The wrist body of a welding robot joins the bend drive to the torch spindle, between fork cheeks 124 apart. Datum: the bend axis at mid-fork, x toward the torch, y left, z up.

- Left: reducer output, pilot 70 × 3, seated at y = 30. M3 threads on a 62 circle, five of them on the half away from the torch; 4 mm pin.
- Right: bearing outer ring 47 × 7, y = −60 to −53.
- Right cheek: 6 mm zeroing pin through it at x = 40, z = 15; five 8 mm driver holes for the M3 screws.
- Front, about z = 30: spindle housing on x = 164, spigot 90 × 3, six M4 on a 108 circle, 4 mm pin. An 83 mm gear at x = 152 to 160. A fixed tube, 58 across, x = 141 to 147.
- Pinion cartridge 20 across, x = 24 to 147, at y = −37, z = 0. Bevels on the bend axis drive it.

A 14 mm torch cable enters from behind at every bend angle. Payload moment is 8.8 N m, drive peak 56. Gears run in grease. 400 a year.

The cable runs down the middle and the gears sit to the right, so the body is a barrel on two legs with an open slot between them. I sand-cast it in A356 on one core, which forms the slot, 32 wide, and the gear chamber.

The slot also solves the left joint. The five M3 screws go in from inside it, through a 12.5 mm wall. At 3 kN each they hold 5 × 3,000 × 0.15 × 0.031 = 70 N m by friction, above the 56 N m peak.

The right leg ends at y = −60, 2 mm off the cheek, with the bearing seat bored into it. The barrel is 126 across. That leaves 4.9 mm of metal outside the pinion's pocket, which lies 47.6 from the spindle axis. The chamber is bored to 90, for the housing's spigot and the gear. One long reamed bore holds the pinion cartridge, against a shoulder at x = 24.

CAD program (CadQuery, mm):

```python
"""Wrist body."""

import math
import cadquery as cq

TWIST_OFFSET = 30  # bend axis to spindle axis
STOCK = 3  # machining stock on castings
DRAFT = 1.5
TIGHT = 0.02
MIDDLE = [(0, 0)]
COARSE = {3: 0.5, 4: 0.7, 5: 0.8, 6: 1, 8: 1.25, 10: 1.5, 12: 1.75}  # ISO 261 pitches
CLEARANCE = {3: 3.4, 4: 4.5, 5: 5.5, 6: 6.6, 8: 9, 10: 11, 12: 13.5, 16: 18}  # ISO 273 holes
WAYS = {"+X": (1, 0, 0), "-X": (-1, 0, 0), "+Y": (0, 1, 0), "-Y": (0, -1, 0), "+Z": (0, 0, 1), "-Z": (0, 0, -1)}


def spot(up, level, at=(0, 0)):
    """The point at level along the axis of up; at holds its other two coordinates."""
    place = "XYZ".index(up[1])
    return (*at[:place], level, *at[place:])


def polar(radius, angle, centre=(0, 0)):
    return centre[0] + radius * math.cos(math.radians(angle)), centre[1] + radius * math.sin(math.radians(angle))


def circle(d, count, start=0, centre=(0, 0)):
    return [polar(d / 2, start + 360 * k / count, centre) for k in range(count)]


def band(circles):
    """The XZ outline of a band laid anticlockwise round circles (u, v, r)."""
    spans = []
    for a, b in zip(circles, circles[1:] + circles[:1]):
        normal = math.degrees(math.atan2(b[1] - a[1], b[0] - a[0]) - math.acos((a[2] - b[2]) / math.dist(a[:2], b[:2])))
        spans.append((polar(a[2], normal, a), polar(b[2], normal, b)))
    sketch = cq.Workplane("XZ").moveTo(*spans[0][0])
    for (_, end), (following, _) in zip(spans, spans[1:] + spans[:1]):
        sketch = sketch.lineTo(*end).tangentArcPoint(following, relative=False)
    return sketch.close()


def turned(profile, up, level, at=MIDDLE):
    """Bodies of revolution about up, one at each point of at, from points (diameter, height above level)."""
    axis = cq.Vector(*WAYS[up])
    across = cq.Vector(*WAYS["+Y" if up[1] == "X" else "+X"])
    bodies = cq.Workplane()
    for p in at:
        plane = cq.Plane(spot(up, level, p), across, across.cross(axis))
        bodies.add(
            cq.Workplane(plane)
            .polyline([(d / 2, z) for d, z in profile])
            .close()
            .revolve(360, (0, 0), (0, 1))
        )
    return bodies


def point(d):
    """The length of a 140 degree drill point."""
    return d / 2 * math.tan(math.radians(20))


# Cut from the side up, at each point of at, with its floor (holes: their mouth) at level.

def seat(up, level, at, d, high=STOCK + 2, lead=0):
    """A round face or bore. lead: the chamfer of a fit."""
    mouth = [(d, high - lead)] if lead else []
    return turned([(0, 0), (d, 0), *mouth, (d + 2 * lead, high), (0, high)], up, level, at)


def drilled(up, level, at, d, depth, flat=False):
    """A drilled hole. flat: its floor is a shoulder."""
    tip = 0 if flat else point(d)
    return turned([(0, 0), (0, -depth - tip), (d, -depth), (d, 0)], up, level, at)


def tapped(up, level, at, d, depth):
    """A tapped hole, with its tap drill."""
    core, deep = round(d - COARSE[d] + 0.01, 1), depth + 3 * COARSE[d]
    return turned([(0, 0), (0, -deep - point(core)), (core, -deep), (core, -depth), (d, -depth), (d, 0)], up, level, at)


BEND_OUTPUT, BEND_OUTPUT_PCD, BEND_FLANGE = 70, 62, 40  # the bend reducer, size 20
TWIST_GEARS = (0.8, 17, 102)


def centres(gears):
    return gears[0] * (gears[1] + gears[2]) / 2


ZERO = 6  # each axis is zeroed in the reference pose, by a pin or key of this size in both its links
FORK_HALF = 70
FORK_INNER = 62
WRIST_ZERO = (40, 15)
WRIST_SCREWS, BEND_DOWEL, WRIST_DOWEL = circle(BEND_OUTPUT_PCD, 8)[2:7], polar(BEND_OUTPUT_PCD / 2, 22.5), 4
TWIST_AXIS = (0, TWIST_OFFSET)
WRIST_BARREL, WRIST_FRONT, WRIST_CHAMBER, CHAMBER_FLOOR = 126, 164, 90, 147
WRIST_SLOT = 16  # half the width of the torch cable's slot
BEND_FACE = FORK_HALF - BEND_FLANGE  # the bend unit's output face
WRIST_SIDE = 2 - FORK_INNER  # clears the cheek as cast
PINION_AXIS = (-math.sqrt(centres(TWIST_GEARS) ** 2 - TWIST_OFFSET ** 2), 0)
TWIST_MESH = math.degrees(math.atan2(TWIST_OFFSET, -PINION_AXIS[0]))  # from the pinion toward the gear
SLEEVE, SLEEVE_SPAN, SLEEVE_SCREW = 20, (24, CHAMBER_FLOOR), (90, 0)
KEEPERS = circle(66.6, 3, TWIST_MESH + 180, TWIST_AXIS)  # their washers keep the guard tube in, and the first the pinion sleeve too
HOUSING_PCD, HOUSING_START = 108, 10
HOUSING_DOWEL = polar(HOUSING_PCD / 2, TWIST_MESH, TWIST_AXIS)  # clocks the spindle housing, and with it the spindle's zero
WRIST_GUARD_SEAT, WRIST_SCREW_FACE = 58, WRIST_SLOT + 1.5
WRIST_PORTS = [("+Y", WRIST_BARREL / 2 - 2, [(155, 27)]), ("+Z", TWIST_OFFSET + WRIST_BARREL / 2 - 2, [(155, 0)]),
               ("+Z", 26, [(12, -29)])]  # the gear chamber's inlet and vent, the bevel chamber's plug
WRIST_CUTS = [
    # front face
    seat("+X", WRIST_FRONT, [TWIST_AXIS], 150),
    # gear chamber
    seat("+X", CHAMBER_FLOOR, [TWIST_AXIS], WRIST_CHAMBER, WRIST_FRONT - CHAMBER_FLOOR, 0.5),
    # guard tube seat
    seat("+X", CHAMBER_FLOOR - 6, [TWIST_AXIS], WRIST_GUARD_SEAT, 6, 0.5),
    # pinion pocket, shaft way and sleeve bore
    seat("+X", CHAMBER_FLOOR, [PINION_AXIS], SLEEVE + 1, WRIST_FRONT - CHAMBER_FLOOR),
    drilled("+X", CHAMBER_FLOOR, [PINION_AXIS], 14, 131),
    drilled("+X", CHAMBER_FLOOR, [PINION_AXIS], SLEEVE, SLEEVE_SPAN[1] - SLEEVE_SPAN[0], flat=True),
    # spindle housing dowel
    drilled("+X", WRIST_FRONT, [HOUSING_DOWEL], WRIST_DOWEL, 8),
    # keepers
    tapped("+X", CHAMBER_FLOOR, KEEPERS, 4, 9),
    # spindle housing screws
    tapped("+X", WRIST_FRONT, circle(HOUSING_PCD, 6, HOUSING_START, TWIST_AXIS), 4, 11),
    # right face
    seat("-Y", WRIST_SIDE, MIDDLE, 62),
    # bevel chamber
    seat("-Y", -20, MIDDLE, 43, 40),
    # support bearing seat
    seat("-Y", WRIST_SIDE + 7, MIDDLE, 47 - TIGHT, 7, 0.5),
    # sleeve screw face
    seat("-Y", -53, [SLEEVE_SCREW], 10),
    # bend unit screw faces
    seat("-Y", WRIST_SCREW_FACE, WRIST_SCREWS, 7.4, 2),
    # sleeve screw
    tapped("-Y", -53, [SLEEVE_SCREW], 5, 10),
    # zero pin
    drilled("-Y", -55, [WRIST_ZERO], ZERO, 8),
    # left face
    seat("+Y", BEND_FACE + 3, MIDDLE, 84),
    # bend unit seat, screws and dowel
    seat("+Y", BEND_FACE, MIDDLE, BEND_OUTPUT, 3, 0.5),
    drilled("+Y", BEND_FACE, WRIST_SCREWS, CLEARANCE[3], BEND_FACE - WRIST_SLOT + 1),
    drilled("+Y", BEND_FACE, [BEND_DOWEL], WRIST_DOWEL, 8),
    # grease ports and their faces
    *[cut for port in WRIST_PORTS for cut in (seat(*port, 9, 4), tapped(*port, 6, 19))],
]


def wrist_body_blank():
    left = (
        band([(0, 0, 40), (146, -4, 12), (146, 64, 12)])
        .extrude(BEND_FACE + 6, taper=DRAFT)
        .faces("<Y").edges().fillet(5)
        .mirror("XZ")
    )
    right = (
        band([(4, 0, 26), (150, -5, 14), (140, 36, 18)])
        .extrude(55, taper=DRAFT)
        .faces("<Y").edges().fillet(11)
    )
    boss = turned([(0, 0), (55, 0), (52.6, STOCK - WRIST_SIDE), (0, STOCK - WRIST_SIDE)], "-Y", 0)
    barrel = (
        turned([(0, 76), (30, 76), (62, 84), (WRIST_BARREL, 138), (WRIST_BARREL, WRIST_FRONT + STOCK), (0, WRIST_FRONT + STOCK)],
               "+X", 0, [TWIST_AXIS])
        .edges("%CIRCLE").filter(lambda e: abs(e.Center().x - 138) < 0.01).fillet(30)
    )
    return left.union(right).union(boss).union(barrel)


def wrist_body_room():
    """The torch cable's slot and the twist gear's chamber."""
    slot = (
        cq.Workplane("XY", origin=((128 - 70) / 2, 0, -60))
        .rect(128 + 70, 2 * WRIST_SLOT)
        .extrude(110 + 60)
        .edges("|Z").fillet(12)
    )
    chamber = turned([(0, 70), (30, 70), (48, 120), (48, CHAMBER_FLOOR + STOCK), (82, CHAMBER_FLOOR + STOCK), (84, WRIST_FRONT + 8), (0, WRIST_FRONT + 8)],
                     "+X", 0, [TWIST_AXIS])
    return slot.union(chamber)


part = wrist_body_blank().cut(wrist_body_room())
for tools in WRIST_CUTS:
    part = part.cut(tools)

result = part
```
